Technicians reach the wiring inside an operator tower through an opening 296 mm wide and 310 mm high, with 10 mm corners, and it needs a removable closure. Taking the opening's centre as datum, six M4 clinch nuts sit flush in the surrounding sheet at ±160 mm across and at 0 and ±167 mm in height; the flat face around them extends 195 mm to each side, 200 mm up and 180 mm down. It must keep out dust and stray hands in a dry hall and match the white tower; 60 a year.

The door is opened only for service, so six screws do the job and hinges or a lock would add nothing. A flat lid of 1.5 mm DC01, laser cut and powder coated white, matches the sheet it lies on.

At 340 × 354 mm it laps the opening by 22 mm all round. The screw line runs 12 mm outside the opening and 10 mm inside the lid's edge, so the lid bears on flat sheet on both sides of each screw. The lap also hides the opening's cut edge. The lid stays within the flat part of the face.

There are three screws on each side. The middle pair halves the free length of the sides to 167 mm, which keeps thin sheet from bowing away from the tower there. The top and bottom edges have no middle screw and run 320 mm free, so a bowed lid could gape there and let in dust. Fit it with the hollow side of any bow outwards, so that the corner screws press the middle of these edges onto the tower.

The holes are 4.5 mm for M4, and the corners are rounded to 8 mm so that they don't catch hands or clothing.

The model, in CadQuery:

```python
"""Tower door."""

import cadquery as cq

SKIN = 1.5  # thickness of the lid's sheet
DOOR_W = 340
DOOR_H = 354
DOOR_SCREWS = [(u * (DOOR_W / 2 - 10), v * (DOOR_H / 2 - 10)) for u in (-1, 1) for v in (-1, 0, 1)]

CLEAR = {3: 3.4, 4: 4.5, 5: 5.5, 6: 6.6, 8: 9}
width = DOOR_W
height = DOOR_H
screws = DOOR_SCREWS

sheet = (
    cq.Workplane("XY")
    .rect(width, height)
    .extrude(SKIN)
    .edges("|Z")
    .fillet(8)
    .faces(">Z")
    .workplane(origin=(0, 0, SKIN))
    .pushPoints(screws)
    .hole(CLEAR[4])
)

result = sheet
```
